Closes a drone battery and carries the twist lock that holds it in the aircraft. z = 0 is the case's rim, with x and y from the centre.

Requirements:
- Case: 66 × 76 mm outside, corner radius 9; 63.5 × 73.5 mm inside, corner radius 7.75.
- The case's +y wall has a slot 28.4 mm wide, centred on x = -8, which must stay open. A sealed partition, its top at z = -6.4, keeps the rain that enters there from the cells.
- Lock stem: 9 mm, turning at (0, 10). Its knob starts at z = 2.3 and squeezes an O-ring of 9 × 2.5 mm against the lid.
- Locking arm: 10 mm wide, under the lid from z = -0.1 to -1.3. It must stop when it points to +y, and again 50° round toward -x.
- The 0.5 kg pack is lifted out by the knob.
- Once closed it is never opened. Rain, sun, and cells beneath.
- 1,200 a year.

The lid is moulded in the flame-retardant PC-ABS that a battery needs, and can be welded to a case of the same plastic. It must be a UV-stabilised grade, since plain PC-ABS yellows and turns brittle in the sun.

An ultrasonic weld is unreliable between two flat faces, since nothing gathers the heat. So a pointed ridge 0.5 mm high and 0.6 mm wide stands under the lid's edge, along the middle of the case's 1.25 mm wall, and melts first. It is interrupted for 32 mm at the slot, because the locking arm passes only 0.1 mm under the plate.

Its plate is 2 mm thick at the edge and 1.5 mm over most of its area, where the underside is recessed. Round the stem an 18 mm disc keeps the full 2 mm. That is where the O-ring presses and where the pack's weight hangs. The stem's hole is 9.4 mm, an easy turning fit.

A rim 1.2 mm thick reaches 2 mm into the case with 0.1 mm of play a side and centres the lid. It is interrupted for 32 mm at the slot, so the locking arm can pass.

Two 4 mm pips stand under the plate, 14 mm out along the arm. They reach down to z = -2, below the arm, and catch its flanks at 0 and 50°. Stops moulded in one piece with the lid need no adjustment.

The part in FreeCAD (millimetres):

```python
"""Pack lid."""

from math import radians, tan

import FreeCAD as App
import Part
from FreeCAD import Vector

PACK = (66, 76, 69.4)
PACK_R = 9
PACK_WALL = 1.25
LID_T = 2
LID_RECESS = 0.5
LOCK_Y = 10
LOCK_SWING = 50
STEM_D = 9
CAM_W = 10
PIP_D = 4
WELD_RIDGE = (0.6, 0.5, 30)  # width, height and slope of the flanks; drawn as moulded, it melts into the case's rim


def rounded(w, l, r, z):
    x, y = w / 2 - r, l / 2 - r
    centres = [(x, y), (-x, y), (-x, -y), (x, -y)]
    arcs = [Part.makeCircle(r, Vector(*c, z), Vector(0, 0, 1), 90 * i, 90 * (i + 1)) for i, c in enumerate(centres)]
    edges = []
    for arc, following in zip(arcs, [*arcs[1:], arcs[0]]):
        edges += [arc, Part.makeLine(arc.Vertexes[-1].Point, following.Vertexes[0].Point)]
    return Part.Wire(edges)


def block(w, l, r, z0, z1, draft=0):
    """A rounded block from z0 to z1; it narrows by the draft on the way."""
    if not draft:
        return Part.Face(rounded(w, l, r, min(z0, z1))).extrude(Vector(0, 0, abs(z1 - z0)))
    inset = tan(radians(draft)) * abs(z1 - z0)
    return Part.makeLoft([rounded(w, l, r, z0), rounded(w - 2 * inset, l - 2 * inset, r - inset, z1)], True, True)


# z = 0 on the case's rim; two pips stop the cam
w, l, r = PACK[0] - 2 * PACK_WALL - 0.2, PACK[1] - 2 * PACK_WALL - 0.2, PACK_R - PACK_WALL - 0.1
ridge, height, slope = WELD_RIDGE
tip = ridge - 2 * height * tan(radians(slope))
mid_w, mid_l, mid_r = PACK[0] - PACK_WALL, PACK[1] - PACK_WALL, PACK_R - PACK_WALL / 2  # the middle of the case's wall

weld = block(mid_w + ridge, mid_l + ridge, mid_r + ridge / 2, 0, -height, slope)
weld = weld.cut(block(mid_w - tip, mid_l - tip, mid_r - tip / 2, -height, 0, slope))
rim = block(w, l, r, 0, -2).cut(block(w - 2.4, l - 2.4, r - 1.2, 0, -2))

# the arm's way, through the rim and the weld's ridge
way = Part.makeBox(32, 10, 2, Vector(-8 - 32 / 2, PACK[1] / 2 - 10 / 2, -2))
weld = weld.cut(way)
rim = rim.cut(way)

plate = block(*PACK[:2], PACK_R, 0, LID_T)
plate = plate.makeChamfer(0.6, [e for e in plate.Edges if e.CenterOfMass.z > LID_T - 0.01])
lid = plate.multiFuse([weld, rim]).removeSplitter()
lid = lid.cut(block(w - 2.4, l - 2.4, r - 1.2, 0, LID_RECESS))

lock = Vector(0, LOCK_Y, 0)
lid = lid.fuse(Part.makeCylinder((STEM_D + 9) / 2, LID_RECESS, lock))
lid = lid.cut(Part.makeCylinder((STEM_D + 0.4) / 2, LID_T + 2, lock - Vector(0, 0, 1)))

swing = App.Rotation(Vector(0, 0, 1), LOCK_SWING)
pips = []
for place in (Vector((CAM_W + PIP_D) / 2, 14, 0), swing.multVec(Vector(-(CAM_W + PIP_D) / 2, 14, 0))):
    pips.append(Part.makeCylinder(PIP_D / 2, LID_RECESS + 2, lock + place - Vector(0, 0, 2)))
lid = lid.multiFuse(pips).removeSplitter()

result = lid
Part.show(result)
```
